- Job: tie the front shield and the shelf of a small robot's torso to its back plate, so that they act as one box.
- Datum: shelf's top face, middle of the torso's depth.
- Shelf: 3 mm thick. Shield's inner face is 20.5 mm ahead; the back plate's front face is 20.5 mm behind, 3 mm thick, with another plate bonded on its back. All are clear acrylic.
- A slot for the web goes through the back plate, midway between the servo cases: 4.2 mm wide, 10.2 mm high, its centre 33 mm below datum.
- Under the shelf's middle hangs a metal strip, 17 mm long fore and aft, down to 7 mm below datum; screw tips reach 7.5 mm.
- Servo cases leave a space 14.6 mm wide, side to side.
- A 24 mm flange stands against the back plate, its centre 59.5 mm below datum.
- Load: 10 N of shear between front and back.
- Indoors, on show. One a year.

The web has to fill the depth between shield and back plate and stay out of the way of the strip and the flange. I cut it from 4 mm clear acrylic, which cements to its neighbours and hides nothing.

It is 41 mm wide and runs from the shelf's underside to 45 mm below datum, 2.5 mm above the flange. A notch 22 mm wide passes the strip with 2.5 mm at each end. Its floor lies at 14 mm, 6.5 mm under the screw tips, with 5 mm corner radii so that no crack starts there.

Below the notch 31 x 4 mm remains, so 10 N gives only 0.08 MPa. The thickness is there for the width of the cemented edges. A tab 10 mm high sets the web's place in the back plate; at 2.8 mm long it stops short of the plate behind.

The part in CadQuery (millimetres):

```python
"""Chest web."""

import cadquery as cq

SHEET = 3
MID_SHEET = 4
PLAY = 0.2  # of a tab in its slot
TORSO_GAP = 41
WEB_LOW, WEB_NOTCH, WEB_TAB = -45, (11, -14), (-33, 10)  # the notch passes the nut strip; the tab's middle and height

half, (notch, notch_low), (tab, high) = TORSO_GAP / 2, WEB_NOTCH, WEB_TAB
web = (
    cq.Workplane("XY")
    .workplane(offset=-MID_SHEET / 2)
    .polyline([
        (-half, WEB_LOW), (half, WEB_LOW), (half, -SHEET), (notch, -SHEET),
        (notch, notch_low), (-notch, notch_low), (-notch, -SHEET), (-half, -SHEET),
    ])
    .close()
    .extrude(MID_SHEET)
    .edges(cq.selectors.BoxSelector((-notch - 1, notch_low - 1, -1), (notch + 1, notch_low + 1, 1)))
    .fillet(5)
)
side_tab = (
    cq.Workplane("XY")
    .box(SHEET - PLAY, high, MID_SHEET)
    .translate((half + (SHEET - PLAY) / 2, tab, 0))
)

result = web.union(side_tab)
```
